- Ties a robot's turret to the crank at its elbow, and so holds that crank at a fixed angle.
- Datum: the turret's pivot, X toward the crank's pivot, 900 mm away. That distance sets how level the load hangs.
- Each pivot is a turned bearing housing with a 62 mm spigot and an 84 mm flange, held by four M4 screws on a 72 mm circle. The two housings enter from opposite faces.
- The elbow's hub, 130 mm in radius, moves in the link's plane. In a hard stop that crushes the rear buffer by 5°, its centre comes to (417, +129). Toward -Y the one neighbour is a 36 mm cable conduit: with the arm leant fully forward, it leaves its clamp on the turret at (292, +93), heads toward -Y and bends through the link's plane, past the line of the pivots.
- Load along the line of the pivots: about 1 kN in work, 14.4 kN in a hard stop, pushing or pulling.
- Packing hall, dust, two shifts.
- 150 needed each year.

A straight bar would hit the hub: in a hard stop the hub reaches 1 mm past the line of the pivots. The link therefore bows toward -Y, with its centreline up to about 215 mm off that line. That leaves 128 mm to the hub, more than it needs; the rest is room for the conduit, which bends through the bow when the arm leans forward. The conduit is flexible, so its clearance must be watched on the first robot.

The bow turns the end load into bending, so the bar deepens from about 50 mm at the ends to some 80 mm in the bend. In the bend, where it is 82 mm deep and 215 mm off the line, 14.4 kN would give a straight bar 14,400 × 215 / 16,800 = 184 MPa. The curve, 170 mm in radius on its inside, raises that by about 15% there, to 212 MPa, and direct stress adds 12 MPa. S235 just carries these 224 MPa in a rare stop.

It is plasma-cut from 15 mm plate and not welded, so nothing pulls it out of shape. Both 62 mm bores are cut in one set-up, and they alone set the 900 mm. Each is led in from the face where its housing enters. Rings of 84 mm match the housings' flanges and blend into the bar with 20 mm fillets. Four 6.6 mm holes hold it on the mill.

CAD program (FreeCAD, mm):

```python
"""Rear link."""

import math
import FreeCAD as App
import Part
from FreeCAD import Vector

LOWER_L = 900
CLEARANCE = {3: 3.4, 4: 4.5, 5: 5.5, 6: 6.6, 8: 9, 10: 11, 12: 13.5, 16: 17.5, 20: 22}
UP, DOWN = Vector(0, 0, 1), Vector(0, 0, -1)


def polar(r, angle, about=(0, 0)):
    return (about[0] + r * math.cos(math.radians(angle)), about[1] + r * math.sin(math.radians(angle)))


def ring(d, count, first=0, about=(0, 0)):
    """Points evenly spaced on a circle."""
    return [polar(d / 2, first + 360 * k / count, about) for k in range(count)]


def outline(corners):
    """A flat face through corners (x, y) or (x, y, radius)."""
    edges, ends = [], []
    for k, corner in enumerate(corners):
        before, here, after = (Vector(c[0], c[1], 0) for c in (corners[k - 1], corner, corners[(k + 1) % len(corners)]))
        if len(corner) == 2:
            ends.append((here, None, here))
            continue
        a, b = (before - here).normalize(), (after - here).normalize()
        half = math.acos(a.dot(b)) / 2
        reach = corner[2] / math.tan(half)
        middle = here + (a + b).normalize() * (corner[2] * (1 / math.sin(half) - 1))
        ends.append((here + a * reach, middle, here + b * reach))
    for (start, middle, end), following in zip(ends, ends[1:] + ends[:1]):
        if middle is not None:
            edges.append(Part.Arc(start, middle, end).toShape())
        if (following[0] - end).Length > 1e-6:
            edges.append(Part.LineSegment(end, following[0]).toShape())
    return Part.Face(Part.Wire(edges))


EYE_D = 84
EYE_SPIGOT = 62
EYE_PCD = 72
LINK_T = 15
LINK_BLEND = 20
REAR_LINK = [(-12, -20), (240, -296, 215), (LOWER_L + 8, -25), (LOWER_L - 8, 22), (268, -196, 170), (14, 19)]  # X from the turret's pivot to the crank's; the bow clears the elbow's hub and the conduit
REAR_SHAPE = (REAR_LINK, LOWER_L, 30)


def link_holes(length, ways, sides, lead=0.5):
    """The bore at each end of a link, led in from the side that its eye comes from; the threads round both; and holes along the ways in which the bar leaves them."""
    r = EYE_SPIGOT / 2
    tools = []
    for x, way, side in zip((0, length), ways, sides):
        mouth = Vector(x, 0, LINK_T if side == UP else 0)
        tools.append(Part.makeCylinder(r, LINK_T, Vector(x, 0, 0)))
        tools.append(Part.makeCone(r + lead, r, lead, mouth, side * -1))
        for px, py in ring(EYE_PCD, 4, 45, (x, 0)):
            tools.append(Part.makeCylinder(4 / 2, LINK_T, Vector(px, py, 0)))
        for reach in (65, 140):  # for the screws that hold it on the mill
            px, py = polar(reach, way, (x, 0))
            tools.append(Part.makeCylinder(CLEARANCE[6] / 2, LINK_T, Vector(px, py, 0)))
    return tools


def link_bar(corners, length, bow):
    """A link's bar, blended into a ring at each end, which it leaves at about the angle of its bow."""
    bar = outline(corners).extrude(UP * LINK_T)
    eyes = []
    for x, angle in ((0, -bow), (length, 180 + bow)):
        eye = Part.makeCylinder(EYE_D / 2, LINK_T, Vector(x, 0, 0))
        eye.rotate(Vector(x, 0, 0), UP, angle)  # keeps the seam inside the bar
        eyes.append(eye)
    bar = bar.multiFuse(eyes).removeSplitter()
    # the upright edges where the bar meets the rings
    blends = []
    for e in bar.Edges:
        c = e.CenterOfMass
        if abs(c.z - LINK_T / 2) < 0.1 and min(math.hypot(c.x - x, c.y) for x in (0, length)) < EYE_D / 2 + 0.1:
            blends.append(e)
    return bar.makeFillet(LINK_BLEND, blends)


bar = link_bar(*REAR_SHAPE)
for hole in link_holes(LOWER_L, (-44, 201), (DOWN, UP)):
    bar = bar.cut(hole)

result = bar.removeSplitter()
Part.show(result)
```
